Design the nut that holds a stack of disc springs on the drawbar of a tool spindle; we need 50 a year. The springs press on it through a hardened washer of 40 mm diameter with 9 kN while a tool is clamped and 12.1 kN at full release, and from that washer to the end of the bar, which has an M20 × 1.5 thread, there are 29 mm for this nut and a second one that locks it. Both run in the spindle's 42 mm bore, which starts 12 mm in front of the washer's face and is open only at the rear; they move 8.5 mm forward at each release, must keep the bar's rear end central, and turn with the spindle at up to 6,000 rpm.

The nut carries the spring force and also guides the bar, since only this nut and the one that locks it centre the bar's rear end. I turn it from 42CrMo4 bar and cut thread and outside in one chucking, so that they run true to each other.

It takes half of the 29 mm, which is 14.5 mm. Even if it bore the full release force alone, its thread would see 12,100 N / (π × 19 × 14.5 / 2 mm²) = 28 MPa in shear.

The outside is 41.9 mm, so it slides in the 42 mm bore with 0.05 mm all round. At full release it stops 3.5 mm short of the bore's front end. Both rims have 0.5 mm chamfers.

A spanner can't reach the rim inside the spindle. The rear face therefore has two holes, 5 mm in diameter and 6 mm deep, on a 31 mm circle. That is midway between thread and rim and leaves about 3 mm of steel on each side.

The part in build123d (millimetres):

```python
"""Drawbar nut."""

import math
from build123d import *

DRAWBAR_D = 20
NUT_BORE = 42
STACK_AT = 309
STACK_L = 193
DRAWBAR_END = 531
SPANNER_HOLES = (31, 5, 6)
DRAWBAR_NUT_L = (DRAWBAR_END - STACK_AT - STACK_L) / 2


def polar(r, angle):
    return r * math.cos(math.radians(angle)), r * math.sin(math.radians(angle))


def circle_of(place, d, count, start=0):
    return [place * Pos(*polar(d / 2, start + 360 * k / count)) for k in range(count)]


CUT = Mode.SUBTRACT
UP, DOWN = (Align.CENTER, Align.CENTER, Align.MIN), (Align.CENTER, Align.CENTER, Align.MAX)


def barrel(d, z, at=(0, 0), mode=Mode.ADD):
    """A cylinder along z between two heights."""
    with Locations((*at, min(z))):
        Cylinder(d / 2, abs(z[1] - z[0]), align=UP, mode=mode)


def outline(points):
    """A closed sketch through (u, v) or (u, v, corner radius)."""
    with BuildSketch(mode=Mode.PRIVATE) as sketch:
        with BuildLine():
            Polyline(*[p[:2] for p in points], close=True)
        make_face()
        for p in points:
            if len(p) > 2:
                fillet(sketch.vertices().sort_by_distance((*p[:2], 0))[0], p[2])
    return sketch.sketch


def turned(points, mode=Mode.ADD):
    """A section of (radius, z), revolved about z."""
    revolve(Plane.XZ * outline(points), Axis.Z, mode=mode)


def stepped(start, *steps, mode=Mode.ADD):
    """A shaft or bore along z: from start, each step is (diameter, the height at which it ends), with the chamfers at its two ends if it has any."""
    section, grow = [(0, start)], -1 if mode == Mode.ADD else 1
    for d, end, *chamfers in steps:
        (first, last), on = chamfers or (0, 0), math.copysign(1, end - start)
        section += [(d / 2 + grow * first, start), (d / 2, start + on * first), (d / 2, end - on * last), (d / 2 + grow * last, end)]
        start = end
    turned(list(dict.fromkeys((round(r, 4), round(z, 4)) for r, z in [*section, (0, start)])), mode)


def drill(places, d, depth):
    with Locations(*places):
        Cylinder(d / 2, depth, align=DOWN, mode=CUT)


def spanner_holes(z):
    circle, d, depth = SPANNER_HOLES
    drill(circle_of(Pos(0, 0, z), circle, 2), d, depth)


with BuildPart() as nut:
    stepped(0, (NUT_BORE - 0.1, DRAWBAR_NUT_L, 0.5, 0.5))
    barrel(DRAWBAR_D, (0, DRAWBAR_NUT_L), mode=CUT)
    spanner_holes(DRAWBAR_NUT_L)

result = nut.part
```
